The presser roller of a strip winding machine turns on two ball bearings. Its axle is pressed in last, through both bearings at once. This part sits between the bearings and keeps the pressing force off the balls.
- Bearings: 6000 (10 x 26 x 8 mm), with inner rings about 15 mm outside. Their facing sides are 10.9 mm apart.
- Roller: bored 23 mm between the bearings.
- Axle: 10 mm, with a 1 mm chamfer at its end. It must find its way through without anyone reaching inside.
- Fork: the ears are 31 mm apart. A 2 mm spacer lies between each inner ring and its ear.
- Load: the axle's pressing force, along the axis. In service the part stands still inside the turning roller.
- Yearly need: 30.

When the axle is pushed through the first bearing, its force must travel from inner ring to inner ring. The sleeve is therefore 10.9 mm long and fills the space between them. With two bearings and two spacers the stack is 10.9 + 16 + 4 = 30.9 mm, which leaves 0.1 mm in the fork.

Each end is a nose of 12.5 mm diameter, so it touches only the inner ring. The thicker middle stops 1.5 mm short of each bearing.

That middle is 22 mm across in the roller's 23 mm bore. Before the axle is in, the sleeve can drop by only 0.5 mm, and the axle's 1 mm chamfer picks it up. A plain 12.5 mm tube would drop by over 5 mm and block the axle. The bore is 10.2 mm, so the axle passes freely.

It is turned and drilled from free-cutting steel, parted off and faced to length, then blackened.

The part in OpenSCAD (millimetres):

```openscad
// Presser sleeve.

$fn = 96;

BEARING = [10, 26, 8];  // 6000: bore, outside, ring
BEARING_SUNK = 1.55;
RING_SPACER = 12.5;
PRESS_ROLL_W = 30;

eps = 0.01;

// A shaft along X of [diameter, end level] steps, with both ends chamfered.
module stepped(start, steps, edge = 0.5) {
    n = len(steps);
    first = steps[0][0];
    last = steps[n - 1][0];
    level = steps[n - 1][1];
    shoulders = [
        for (i = [0 : n - 2], d = [steps[i][0], steps[i + 1][0]])
            [d / 2, steps[i][1]]
    ];
    rotate([0, 90, 0])
        rotate_extrude()
            polygon(concat(
                [[0, start], [first / 2 - edge, start], [first / 2, start + edge]],
                shoulders,
                [[last / 2, level - edge], [last / 2 - edge, level], [0, level]]
            ));
}

// Between the inner rings of that roller. Its belly keeps it near the axis until the axle is in.
module bearing_sleeve(width, bearing, nose) {
    bore = bearing[0];
    outside = bearing[1];
    ring = bearing[2];
    nose_l = 1.5;
    end = width / 2 - BEARING_SUNK - ring;
    difference() {
        stepped(-end, [[nose, nose_l - end], [outside - 4, end - nose_l], [nose, end]], edge = 0.2);
        rotate([0, 90, 0])
            cylinder(d = bore + 0.2, h = 2 * (end + eps), center = true);
    }
}

bearing_sleeve(PRESS_ROLL_W, BEARING, RING_SPACER);
```
